The core of a pull-down spray head: it takes water from the hose, docks in the spout and houses the stream/spray valve. Heights are from the shell's top, up toward the hose.

- Hose end: M15 x 1, 7 mm long, then a 12.8 mm nose with an O-ring, 15 mm overall, entering at +35.
- Two check valves below it, 12 mm across, 10.5 mm long, with 9.5 x 1.5 O-rings in 9.6 mm grooves.
- Spout's catch: grips 18.7 mm across at +26, bore 19.7 mm; four keyways, 2.9 mm wide.
- Shell: 20.2 mm opening in a 2 mm lip, with four notches for keys, 2.9 mm wide and 22.8 mm across; the one opposite the rocker is 3.3 mm wide and reaches 12.2 mm from the axis. The room below widens from 25 mm to 26.7 mm at -42.
- Spool: 5.7 mm stem, 7.1 mm head, 2.8 mm stroke, upper seat at -53.3.
- Rocker: 2.6 mm pins at -31, 9 mm off-axis; stays dry.
- Spray leaves inside a 23.8 mm cup below -43.5.
- Insert with the lower seat: closes the outlet from below, 15.8 mm across, with a 15.5 x 1.5 O-ring above its 17.8 mm shoulder at -60.6.
- 8.6 bar, 6.8 L/min, drinking water.
- 50,000 yearly.

One acetal moulding does all this without internal joints. Split halves form the outside; slides form the inlet, the outlet and the rocker's pocket. The hose thread is tapped.

The docking shaft is 19.6 mm, with a neck and ramp for the catch and no step to snag. Four keys end in sharp 45 degree ridges, so they can't rest on a flat. A 24.6 mm flange bears under the shell's lip.

The check valves' O-rings lie on a parallel 12.0 mm land, 8 mm long, which squeezes them 20%; the rest of the pocket has draft.

Water passes the dry rocker pocket through a bypass. Its draft narrows it to 2.9 x 5.2 mm, a known weak spot for grit. Cross holes above the upper seat feed the spray. At the outlet's 18.2 mm seal socket the wall is 1.4 mm: 0.86 × 9.1 / 1.4 = 5.6 MPa.

CAD program (FreeCAD, mm):

```python
"""Valve body. Above, the inlet in a docking shaft that has no step to catch on the collar, and four keys that end in sharp ridges, sloping at 45 degrees;
water passes the rocker's dry pocket by a bypass to the chamber under the upper seat."""

import math

import FreeCAD as App
import Part
from FreeCAD import Vector

DRAFT = 0.6
TUBE_D = 28.575
COLLAR_BASE = 8
DOCK_KEY = 2.6
DOCK_KEY_D = 22.5
DOCK_KEY_TOP = 14
SHELL_LIP = 2
SHELL_BORE = 25
KEY_WIDTH = 3
SHAFT_D = 19.6
SHAFT_NECK = 17.6
SHAFT_TOP = 35
SHAFT_RAMP = 27.5
HOSE_THREAD = 15
HOSE_TAPPED = 7.5
HOSE_SEAL_D = 13
CHECK_D, CHECK_LENGTH, HOSE_NOSE = 12, 10.5, 15
CHECK_SEAT = SHAFT_TOP - HOSE_NOSE - 2 * CHECK_LENGTH - 0.3             # the hose's end shuts both check valves in
CHECK_JOINT = CHECK_SEAT + CHECK_LENGTH
CHECK_LAND = 4
ROCKER_PIVOT = (9, -31)
ROCKER_PIN = 2.6
POCKET_WIDTH = 7.4
POCKET_HEIGHT = 15
POCKET_RIM = 7.6
EAR_T, EAR_WIDTH, EAR_ROOT, EAR_TOP, EAR_GRIP = 1.3, 7, 2.5, 11.7, 0.7
SPOOL_BORE = 6
BYPASS_Y, BYPASS = -6.25, (5.8, 3.5)
CUP_RIM, SPRAY_PORT, UPPER_SEAT, CHAMBER_D, CHAMBER_SEAL_D, VALVE_FOOT = -43.5, -48.3, -53.3, 16.2, 18.2, -61.5
SEAT_BORE = 7.3
SEAT_CONE = 0.6


def outline(points):
    """A closed polygon."""
    return Part.makePolygon(points + points[:1])


def revolved(*profile):
    """A solid of revolution about z from its half section: (radius, height)."""
    section = Part.Face(outline([Vector(0, r, z) for r, z in profile]))
    return section.revolve(Vector(0, 0, 0), Vector(0, 0, 1), 360)


def stepped(*steps):
    """A round core about z through (diameter, height)."""
    return revolved((0, steps[0][1]), *[(d / 2, z) for d, z in steps], (0, steps[-1][1]))


def crossed(width, bottom, top):
    """Two plates that cross on the z axis."""
    return Part.makeBox(TUBE_D, width, top - bottom, Vector(-TUBE_D / 2, -width / 2, bottom)).fuse(
        Part.makeBox(width, TUBE_D, top - bottom, Vector(-width / 2, -TUBE_D / 2, bottom)))


def slot(length, width, z=0):
    """The outline of a slot along x, centred on the z axis."""
    r = width / 2
    e = (length - width) / 2
    curves = [
        Part.LineSegment(Vector(-e, -r, z), Vector(e, -r, z)),
        Part.Arc(Vector(e, -r, z), Vector(e + r, 0, z), Vector(e, r, z)),
        Part.LineSegment(Vector(e, r, z), Vector(-e, r, z)),
        Part.Arc(Vector(-e, r, z), Vector(-e - r, 0, z), Vector(-e, -r, z)),
    ]
    return Part.Wire([curve.toShape() for curve in curves])


def valve_inlet():
    """Under the hose's thread and seal, a lead-in and a drafted pocket, with a parallel land at the O-rings of both 12 mm check valve inserts."""
    nose = SHAFT_TOP - HOSE_NOSE - 0.5
    return stepped((HOSE_THREAD - 1, SHAFT_TOP), (HOSE_THREAD - 1, nose + 6), (HOSE_SEAL_D, nose + 5), (HOSE_SEAL_D, nose), (CHECK_D + 0.1, nose - 1),
                   (CHECK_D, CHECK_JOINT + CHECK_LAND), (CHECK_D, CHECK_JOINT - CHECK_LAND), (CHECK_D - 0.12, CHECK_SEAT), (10.9, CHECK_SEAT), (10.5, -21.5))


def valve_outlet():
    core = stepped((CHAMBER_SEAL_D + 0.6, VALVE_FOOT), (CHAMBER_SEAL_D, VALVE_FOOT + 0.6), (CHAMBER_SEAL_D, VALVE_FOOT + 3), (CHAMBER_D + 0.1, VALVE_FOOT + 3), (CHAMBER_D, UPPER_SEAT),
                   (SEAT_BORE + 2 * SEAT_CONE, UPPER_SEAT), (SEAT_BORE, UPPER_SEAT + SEAT_CONE), (SEAT_BORE - 0.1, SPRAY_PORT + 1.7), (SPOOL_BORE, SPRAY_PORT + 2.7),
                   (SPOOL_BORE, ROCKER_PIVOT[1] - POCKET_HEIGHT / 2 + 0.5))
    height = 36.5
    narrowing = 2 * height * math.tan(math.radians(0.5))
    length, width = BYPASS
    bypass = Part.makeLoft([slot(length, width), slot(length - narrowing, width - narrowing, height)], True, True)
    return core.fuse(bypass.translated(Vector(0, BYPASS_Y, UPPER_SEAT)))


def valve_pocket():
    """The rocker's room; its mouth flares, so that the pins spread the ears."""
    mouth = POCKET_WIDTH / 2 + EAR_GRIP
    depth = 32
    flare = 2 * depth * math.tan(math.radians(DRAFT))
    back = -SPOOL_BORE / 2 - 0.05
    sections = []
    for y, growth in ((back, 0), (back + depth, flare)):
        x = (POCKET_WIDTH - 0.25 + growth) / 2
        z = (POCKET_HEIGHT - 0.25 + growth) / 2
        sections.append(outline([Vector(i * x, y, ROCKER_PIVOT[1] + k * z) for i, k in ((-1, -1), (-1, 1), (1, 1), (1, -1))]))
    pocket = Part.makeLoft(sections, True)
    flared = [(-mouth, 28), (-mouth, EAR_TOP), (-POCKET_WIDTH / 2 + 0.1, EAR_TOP - 1.3), (POCKET_WIDTH / 2 - 0.1, EAR_TOP - 1.3), (mouth, EAR_TOP), (mouth, 28)]
    flared = Part.Face(outline([Vector(x, y, ROCKER_PIVOT[1] - EAR_WIDTH / 2) for x, y in flared])).extrude(Vector(0, 0, EAR_WIDTH))
    return pocket.fuse(flared)


# four keys with sloping ridges
ridges = []
for r, z in ((DOCK_KEY_D / 2 + DOCK_KEY_TOP + 3, -3), (DOCK_KEY_D / 2 - 3, DOCK_KEY_TOP + 3)):
    ridges.append(outline([Vector(r, 0, z), Vector(0, r, z), Vector(-r, 0, z), Vector(0, -r, z)]))
valve = Part.makeLoft(ridges, True)
valve = valve.common(Part.makeCylinder(DOCK_KEY_D / 2, 2 * SHAFT_TOP, Vector(0, 0, -SHAFT_TOP)))
valve = valve.common(crossed(DOCK_KEY, -3, SHAFT_TOP))
valve = valve.fuse(
    stepped((SHAFT_NECK + 0.2, SHAFT_TOP), (SHAFT_D, SHAFT_RAMP + 2), (SHAFT_D, SHAFT_RAMP), (SHAFT_NECK, SHAFT_RAMP - 1.5), (SHAFT_NECK, 20), (SHAFT_D, COLLAR_BASE - 1),
            (SHAFT_D, -SHELL_LIP + 0.03), (SHELL_BORE - 0.4, -SHELL_LIP - 0.03), (SHELL_BORE - 0.4, -4), (15, -4.2), (14.6, -23), (7, -23.5)))
valve = valve.fuse(  # the key that lines the rocker up with its window
    Part.makeBox(KEY_WIDTH, SHELL_BORE / 2 - 0.6, SHELL_LIP, Vector(-KEY_WIDTH / 2, -(SHELL_BORE / 2 - 0.6), -0.6 - SHELL_LIP)))
valve = valve.fuse(
    stepped((8, CUP_RIM + 1.5), (26.2, CUP_RIM + 1.2), (26.2, CUP_RIM), (21.4, CUP_RIM - 0.1), (21.4, CUP_RIM - 2), (23.5, CUP_RIM - 2.05), (23.5, CUP_RIM - 2.8), (8, CUP_RIM - 3)))
valve = valve.fuse(stepped((8, UPPER_SEAT + 2.8), (21, UPPER_SEAT + 2.5), (21, VALVE_FOOT)))
column = Part.Face(slot(14.4, 9.4)).extrude(Vector(0, 0, 38.5))
valve = valve.fuse(column.rotated(Vector(0, 0, 0), Vector(0, 0, 1), 90).translated(Vector(0, -2.5, UPPER_SEAT)))

half = [(0, 9), (POCKET_RIM, 9), (POCKET_RIM, EAR_WIDTH / 2 + 0.6), (ROCKER_PIVOT[0], EAR_WIDTH / 2 + 0.6), (EAR_TOP, 1.8)]
profile = [Vector(0, y, -z) for y, z in half] + [Vector(0, y, z) for y, z in half[::-1]]
reach = Vector(POCKET_WIDTH / 2 + EAR_T, 0, 0)
inset = reach.x * math.tan(math.radians(DRAFT))
narrowed = []  # every side of the profile moved in by the draft
for a, b, c in zip(profile[-1:] + profile[:-1], profile, profile[1:] + profile[:1]):
    u = (b - a).normalize()
    v = (c - b).normalize()
    narrowed.append(b + (v - u) * (inset / u.cross(v).x))
ears = Part.makeLoft([outline([p - reach for p in narrowed]), outline(profile), outline([p + reach for p in narrowed])], True, True)
valve = valve.fuse(ears.translated(Vector(0, 0, ROCKER_PIVOT[1])))

for core in (valve_inlet(), valve_outlet(), valve_pocket()):
    valve = valve.cut(core)
valve = valve.cut(Part.makeCylinder(HOSE_THREAD / 2, HOSE_TAPPED, Vector(0, 0, SHAFT_TOP - HOSE_TAPPED)))
valve = valve.cut(Part.makeCylinder(ROCKER_PIN / 2 + 0.1, 12, Vector(-6, *ROCKER_PIVOT), Vector(1, 0, 0)))
valve = valve.cut(Part.makeCylinder(1.6, 12, Vector(-6, 0, SPRAY_PORT), Vector(1, 0, 0)))
for side in (-1, 1):
    valve = valve.cut(Part.makeBox(12, POCKET_RIM, 1.2, Vector(-6, EAR_ROOT, ROCKER_PIVOT[1] + side * (EAR_WIDTH + 1.2) / 2 - 0.6)))

result = valve.removeSplitter()
Part.show(result)
```
